- One of two parallel arms that carry a robot's slides out over a mould. 150 a year.
- Datum: the carriage plate's top (z = 0) and front edge (y = 0, forward positive), and the beam's middle plane (x = 0, inward positive).
- Carriage plate: eight M10 from below at x = ±11, y = -25, -95, -165, -235; 8 mm dowels at x = 0, y = -60 and -200.
- Rail: 20 mm wide, centred on x = 12, y = -38 to 1,662, seat at z = 110; M5 at 60 mm.
- Rack: same seat, back at x = -18, teeth outward, y = -38 to 1,498; M5 screws.
- Tie plate: at y = 1,665, four M8 at x = ±26, z = 10 and 100.
- Tray arms: M8 from below, x = ±11, y = 110, 820, 1,540.
- Hood: one M4 in the outer side, y = -135, z = 32.
- A 3 mm lamp lead runs inside to the front.
- Load: 350 N at y = 1,520 and 170 N at y = 1,260.

This is a long cantilever whose bending matters more than its strength, and it needs threads in four of its faces. An extruded hollow section in 6063-T6 puts metal where the screws are and stays light.

The section is 70 x 110 mm and 1,920 mm long. Its bottom wall is 14 mm for the M10 threads, its top wall 12 mm for the rail's M5, its sides only 6 mm. Solid corners, 17 x 20 mm, take the tie plate's M8 and the rack's M5. A 5 mm web splits the hollow; the lead runs in the upper half.

With I ≈ 5.36 · 10⁶ mm⁴, the front load bends it 350 · 1,520³ / (3 · 70,000 · 5.36 · 10⁶) ≈ 1.1 mm. The rear load adds 170 · 1,260² · (3 · 1,520 - 1,260) / (6 · 70,000 · 5.36 · 10⁶) ≈ 0.4 mm there, so the slides bend it 1.5 mm, its own weight not counted.

Extruded faces aren't straight enough for a rail. Underside and top are milled true to each other. On top a land is left standing, 20 mm wide and 2.5 mm high: one flank lines up the rack's back, the other the rail.

The part in CadQuery (millimetres):

```python
"""Left kick beam. Underside and top are milled true to each other; on the left beam a land stays, whose flanks line up rail and rack.
Drawn in the robot's axes: the beam's middle plane is x = -215, and y counts to the rear, so that the front end is at y = -1665."""

import math
import cadquery as cq

PITCH = {5: 0.8, 8: 1.25}
FRAME_WIDTH, KICK_WIDTH, KICK_HEIGHT, KICK_ROOT, KICK_TIP = 500, 70, 110, 255, -1665
KICK_TOP_WALL, KICK_BOTTOM_WALL, KICK_SIDE_WALL, KICK_WEB, KICK_CORNER = 12, 14, 6, 5, (17, 20)
SEAT = 2.5  # milled off the kick beams' tops
KICK_X = (FRAME_WIDTH - KICK_WIDTH) / 2
KICK_GAUGE, KICK_RAIL_Y, KICK_RAIL_LENGTH, KICK_RACK_TEETH = 406, 38, 1700, 326
ROOT_Y, ROOT_PITCH = 130, 70  # screws under each kick beam
TRAY_ARMS_Y = (-1540, -820, -110)
RAIL_WIDTH, RAIL_SCREW_PITCH = 20, 60
RACK_MODULE, RACK_HEIGHT, RACK_SCREW_PITCH = 1.5, 17, 125

KICK_LENGTH = KICK_ROOT - KICK_TIP
RACK_X = -FRAME_WIDTH / 2 + RACK_HEIGHT
RACK_Y = KICK_RAIL_Y - KICK_RACK_TEETH * math.pi * RACK_MODULE
KICK_LAND = (RACK_X, -(KICK_GAUGE + RAIL_WIDTH) / 2), (KICK_TIP, KICK_RAIL_Y)


def tap(points, m, depth):
    """A blind thread has three pitches of core hole under it."""
    core = round(m - PITCH[m] + 0.01, 1)
    thread = points.circle(m / 2).extrude(-depth)
    return thread.union(points.circle(core / 2).extrude(-depth - 3 * PITCH[m]))


def void(skin, wall, way):
    """One of the two voids of the kick beam's profile."""
    web, floor, shoulder = (KICK_HEIGHT - way * KICK_WEB) / 2, skin + way * wall, skin + way * KICK_CORNER[1]
    side, neck = KICK_WIDTH / 2 - KICK_SIDE_WALL, KICK_WIDTH / 2 - KICK_CORNER[0]
    half = [(side, web), (side, shoulder), (neck, shoulder), (neck, floor)]
    end = "<Z" if way > 0 else ">Z"
    return (
        cq.Workplane("XZ", origin=(-KICK_X, KICK_ROOT, 0))
        .polyline(half + [(-x, z) for x, z in half[::-1]])
        .close()
        .extrude(KICK_LENGTH)
        .edges(f"|Y and (not {end})")
        .fillet(2)
        .edges(f"|Y and {end}")
        .fillet(1)
    )


beam = (
    cq.Workplane("XY", origin=(-FRAME_WIDTH / 2, KICK_TIP, 0))
    .box(KICK_WIDTH, KICK_LENGTH, KICK_HEIGHT, centered=False)
    .edges("|Y and <Z")
    .fillet(2)
    .cut(void(0, KICK_BOTTOM_WALL, 1))
    .cut(void(KICK_HEIGHT, KICK_TOP_WALL, -1))
)

(land_left, land_right), (land_front, land_rear) = KICK_LAND
land = cq.Workplane("XY", origin=(land_left, land_front, KICK_HEIGHT)).box(
    land_right - land_left, land_rear - land_front, SEAT, centered=False
)
beam = beam.union(land)

root = cq.Workplane("XY", origin=(-KICK_X, ROOT_Y, 0))
root_dowels = root.rarray(1, 2 * ROOT_PITCH, 1, 2).circle(8 / 2).extrude(KICK_BOTTOM_WALL)
beam = beam.cut(root_dowels)

root_bolts = (
    cq.Workplane("XY", origin=(-KICK_X, ROOT_Y, 0))
    .rarray(22, ROOT_PITCH, 2, 4)
    .circle(10 / 2)
    .extrude(KICK_BOTTOM_WALL)
)
beam = beam.cut(root_bolts)

tie_points = cq.Workplane("XZ", origin=(-KICK_X, KICK_TIP, KICK_HEIGHT / 2)).rarray(
    KICK_WIDTH - 18, KICK_HEIGHT - 20, 2, 2
)
beam = beam.cut(tap(tie_points, 8, 22))

hood_bolt = cq.Workplane("YZ", origin=(-FRAME_WIDTH / 2, 135, 32)).circle(4 / 2).extrude(KICK_SIDE_WALL)
beam = beam.cut(hood_bolt)

rail_bolts = (
    cq.Workplane("XY", origin=(-KICK_GAUGE / 2, KICK_RAIL_Y - KICK_RAIL_LENGTH / 2, KICK_HEIGHT))
    .rarray(1, RAIL_SCREW_PITCH, 1, 28)
    .circle(5 / 2)
    .extrude(-KICK_TOP_WALL)
)
beam = beam.cut(rail_bolts)

rack_points = cq.Workplane("XY", origin=(RACK_X - 6.8, RACK_Y + 768, KICK_HEIGHT)).rarray(
    1, RACK_SCREW_PITCH, 1, 12
)
beam = beam.cut(tap(rack_points, 5, 13))

tray_arm_bolts = (
    cq.Workplane("XY")
    .pushPoints([(-KICK_X + x, y) for y in TRAY_ARMS_Y for x in (-11, 11)])
    .circle(8 / 2)
    .extrude(KICK_BOTTOM_WALL)
)
beam = beam.cut(tray_arm_bolts)

result = beam
```
